A robot's base is wired through an opening in its underside, which is then closed before the base is bolted to a table.

- The opening is 150 mm across, in a recess 176 mm across and 5 mm deep.
- Four M4 threads lie on a 165 mm circle. They go through 7 mm of metal into the base.
- A sponge ring lies in its own 1 mm step round the opening, inside the screws.
- The button heads are 2.2 mm high. Neither they nor the closure may touch the table.
- It carries no load except the gasket's push.
- It comes off for work on the cables.
- Oil and chips may lie on the table.
- 300 a year.

Nothing here needs more than a flat disc. It is laser-cut from 5052-H32, which resists corrosion under the base without paint.

The recess sets the thickness. A 1.9 mm sheet and a 2.2 mm head take 4.1 of the 5 mm, so the heads stay 0.9 mm clear of the table. The disc is 175 mm across, for 0.5 mm of play all round.

Because the gasket has its own step, the plate screws down metal to metal and the step sets the squeeze. The threads open into the base outside the gasket, so the screws are set with medium thread locker, which keeps oil from creeping up them; it is renewed each time the plate comes off. The four holes are 4.5 mm, and 2.75 mm of metal remains between each and the edge.

The model, in build123d:

```python
"""Bottom plate."""

import math
from build123d import *

CLEAR = {3: 3.4, 4: 4.5, 5: 5.5, 6: 6.6, 8: 9, 10: 11}
FLOOR_D = 175
FLOOR_T = 1.9
FLOOR_CIRCLE = 165


def polar(r, angle):
    return r * math.cos(math.radians(angle)), r * math.sin(math.radians(angle))


def ring(d, count, start=None):
    """Places on a bolt circle; they straddle the x axis unless a start angle is given."""
    return [polar(d / 2, (180 / count if start is None else start) + k * 360 / count) for k in range(count)]


def band(hubs, inset=0):
    """The lines and arcs of a band that is laid anticlockwise round hubs (u, v, radius); a negative radius is a hollow."""
    hubs, runs = [(Vector(u, v), r - inset) for u, v, r in hubs], []
    for (c, r), (d, s) in zip(hubs, hubs[1:] + hubs[:1]):
        turn = math.atan2((d - c).Y, (d - c).X) - math.acos((r - s) / (d - c).length)
        out = Vector(math.cos(turn), math.sin(turn))
        runs.append((c + out * r, d + out * s))
    return [edge for (a, b), (c, _) in zip(runs, runs[1:] + runs[:1]) for edge in (Edge.make_line(a, b), Edge.make_tangent_arc(b, b - a, c))]


def outline(hubs, inset=0):
    return Face(Wire(band(hubs, inset)) if len(hubs) > 1 else Wire.make_circle(hubs[0][2] - inset, Plane(Vector(hubs[0][:2]))))


FLOOR_SPOTS = ring(FLOOR_CIRCLE, 4)
hubs = [(0, 0, FLOOR_D / 2)]
thick = FLOOR_T
holes = [(FLOOR_SPOTS, CLEAR[4])]

with BuildPart() as plate:
    with BuildSketch():
        add(outline(hubs))
        for spots, d in holes:
            with Locations(spots):
                Circle(d / 2, mode=Mode.SUBTRACT)
    extrude(amount=thick)

result = plate.part
```
